Fitters need to read the size, stroke and screw lead of an electric cylinder after it is built into a machine.
- The place is the side of an anodised aluminium barrel: a convex band of 28 mm radius, about 23 mm wide around the curve and nearly 200 mm long, with a hollow along each edge.
- Three short entries, read at arm's length.
- It is wiped with oily rags, at 5 to 50 °C, and has to stay on for the cylinder's life.
- Switch clamps slide along the corners beside the band and must not catch it.
- 1,500 a year.

A flat film that bends to the barrel is enough: PET, 0.1 mm thick, which shrugs off oil and wiping. It is die cut and held by its own adhesive; the lettering is added by printing.

It measures 15 mm around the curve and 20 along the barrel, which gives three short lines room. On a 23 mm band that leaves 4 mm each side, so no edge bridges a hollow and lifts, and the switch clamps pass clear. The film wraps 15 / 28 rad, or 31°; being so thin, it stretches only 0.05 / 28, or 0.2%, at its outer face when bent to the barrel, so it has little urge to spring flat. The corners are rounded to 0.8 mm, because a sharp corner is the first thing a rag picks up.

CAD program (build123d, mm):

```python
"""Label."""

from math import tau
from build123d import *

BULGE_D = 57
BARREL_INSET = 0.5
LABEL_L = 20
LABEL_W = 15
LABEL_T = 0.1
LABEL_R = 0.8

r = BULGE_D / 2 - BARREL_INSET
wrap = 360 * LABEL_W / (tau * r)
with BuildPart() as label:
    with BuildSketch(Plane.XZ.rotated((0, 0, -wrap / 2))), Locations((r, 0)):
        Rectangle(LABEL_T, LABEL_L, align=Align.MIN)
    revolve(axis=Axis.Z, revolution_arc=wrap)
    fillet(label.edges().group_by(SortBy.LENGTH)[0], LABEL_R)

result = label.part
```
